This is the face to which a palletizing robot's users bolt their tools. It turns with a reducer and also brings vacuum to the tool. Heights count downward from the reducer's output face.

- Reducer: 130 across, pilot 40 mm and 6 high, six M10 threads on a 100 circle. A 10 mm diamond pin on that circle stands 12 high, midway between two threads, and is relieved so that it only clocks the part.
- Tool side: ISO 9409-1-200-6-M12, with a 125 centring recess, six M12 on a 200 circle and a 12 mm dowel hole in line with the pin.
- A ring that stands still surrounds the part down to 21.5. Its two PTFE glide rings run on 130 mm at 4 and 18, and vacuum arrives between them, at 11. It must reach the middle of the tool face. The ring's air elbow reaches out over the M12 circle, down to 17.75. At the axis's zero, a 6 mm gauge socket in the ring, 10 above the output face, stands 60° anticlockwise from the pin, seen from the reducer.

Load: 180 kg, and up to 1,430 N m of turning torque at 280°/s. Tools are changed often, in dusty air. The axis needs a reference for its zero. 300 a year.

It is a turned part with a wide foot and a narrow hub. I choose C45 because the glide rings need a hard track and the M12 threads see many tool changes. The hub is hardened and ground at 130, and the whole part is nickel plated.

The foot is 230 across and 18 thick, which gives the M12 threads 1.5 diameters. It starts at 22, just under the ring, so the tool face lies at 40. The threads go right through, and the ring's elbow passes 4.25 mm above them. A tool's screws may therefore reach at most 20 mm in from the tool face: a longer one could break the elbow and drop the load.

Six M10 screws hold it from the tool side, sunk below the 125 recess. At 47 kN each they carry 6 x 47 x 0.12 x 0.05 = 1.7 kN m by friction. A reamed 10 mm hole takes the pin, and the 40 bore centres on the pilot.

Three 6 mm holes at height 11 lead the vacuum into a 70 mm cavity that opens to the tool. They lie between the screws. Sharp mouths would cut the lower glide ring as the hub slides in through it, so they are rounded to 0.5 mm, and polished after grinding, which leaves a new edge. The joint at the output face lies outside the glide rings, and would let air into the bore, the screw holes and the pin's hole. I close it with anaerobic flange sealant, in one thin, unbroken bead round the outside of the screw holes. The faces still meet metal to metal, so the screws keep their clamping force. The bead must be renewed whenever the flange has been off. A 6 mm socket in the rim takes the zero gauge.

The part in FreeCAD (millimetres):

```python
"""Tool flange. z = 0 is the reducer's output face and z points up into the reducer, so heights below that face are negative."""

import math
import FreeCAD as App
import Part
from FreeCAD import Vector


def polar(length, angle):
    return Vector(length * math.cos(math.radians(angle)), length * math.sin(math.radians(angle)), 0)


TOOL = Vector(-215, -335, 0)  # the tool face in the robot's side view; only its height is used here
M10_CLEAR, M10_RECESS = 11, 18
CARRIER_D, PILOT_D, BOLT_PCD = 130, 40, 100  # the wrist reducer
FLANGE_PIN_D = 10


def upright(d, at, z_from, z_to):
    """A cylinder along z."""
    return Part.makeCylinder(d / 2, z_to - z_from, Vector(at.x, at.y, z_from))


def radial(d, depth, across, z, angle):
    """A drill into a cylinder round z, from 1 mm outside it."""
    return Part.makeCylinder(d / 2, depth + 1, polar(across / 2 + 1, angle) + Vector(0, 0, z), polar(-1, angle))


def ring(pcd, count):
    return [polar(pcd / 2, 180 / count + 360 * k / count) for k in range(count)]


def gauge_socket(across, z, angle, d=6, depth=11):
    """One of two sockets across an axis, which a pinned gauge enters together only at the axis's zero"""
    point = Part.makeCone(d / 2, 0, 0.3 * (d - 0.3), polar(across / 2 - depth, angle) + Vector(0, 0, z), polar(-1, angle))
    return radial(d, depth, across, z, angle).fuse(point)


def stepped(start, *steps):
    """One side of a turned outline, from steps of (diameter, up to z)."""
    points = []
    for d, z in steps:
        points += [(d, start), (d, z)]
        start = z
    return points


def turned(outside, inside, edge=0.5):
    """The closed outline (diameter, z) of a turned piece, with its square outer corners chamfered."""
    loop, outline = [Vector(d / 2, z, 0) for d, z in outside + inside[::-1]], []
    for a, b, c in zip(loop[-1:] + loop, loop, loop[1:] + loop[:1]):
        u, v = (b - a).normalize(), (c - b).normalize()
        size = min(edge, (b - a).Length / 3, (c - b).Length / 3)
        outline += [b - u * size, b + v * size] if u.cross(v).z > 0.99 else [b]
    return [(round(2 * p.x, 3), round(p.y, 3)) for p in outline]


OUTPUT_Y = TOOL.y + 40  # the wrist reducer's output face
TOOL_D, TOOL_T, TOOL_H, TOOL_PCD, TOOL_RECESS = 230, 18, OUTPUT_Y - TOOL.y, 200, 125  # ISO 9409-1-200-6-M12
TOOL_CAVITY, AIR_Z, AIR_WAY = 70, -11, 6  # the vacuum's way through the flange
AIR_ROUND = 0.5  # at the mouths of the air holes, which pass the lower glide ring as the hub goes in
TOOL_FLANGE = turned(stepped(-TOOL_H, (TOOL_D, TOOL_T - TOOL_H), (CARRIER_D, 0)),
                     stepped(-TOOL_H, (TOOL_RECESS, 8 - TOOL_H), (TOOL_CAVITY, -4), (PILOT_D, 0)), 1)

# tapped holes and dowel hole for the tool
cuts = [upright(12, p, -TOOL_H - 1, TOOL_T - TOOL_H + 1) for p in ring(TOOL_PCD, 6) + [Vector(TOOL_PCD / 2, 0, 0)]]
# counterbored holes and pin hole for the reducer
for p in ring(BOLT_PCD, 6):
    cuts += [upright(M10_CLEAR, p, -TOOL_H, 1), upright(M10_RECESS, p, -TOOL_H, 8 - TOOL_H + 11)]
cuts.append(upright(FLANGE_PIN_D, Vector(BOLT_PCD / 2, 0, 0), -TOOL_H, 1))
# air holes and gauge socket
cuts += [radial(AIR_WAY, (CARRIER_D - TOOL_CAVITY) / 2 + 1, CARRIER_D, AIR_Z, a) for a in (60, 180, 300)]
cuts.append(gauge_socket(TOOL_D, TOOL_T / 2 - TOOL_H, 60))

points = [Vector(d / 2, 0, z) for d, z in TOOL_FLANGE]
profile = Part.Face(Part.makePolygon(points + points[:1]))
part = profile.revolve(Vector(0, 0, 0), Vector(0, 0, 1), 360)
part = part.cut(cuts).removeSplitter()

mouths = [e for e in part.Edges
          if e.BoundBox.ZMin > AIR_Z - AIR_WAY and e.BoundBox.ZMax < AIR_Z + AIR_WAY
          and all(math.hypot(v.X, v.Y) > CARRIER_D / 2 - 0.1 for v in e.Vertexes)]
result = part.makeFillet(AIR_ROUND, mouths)
Part.show(result)
```
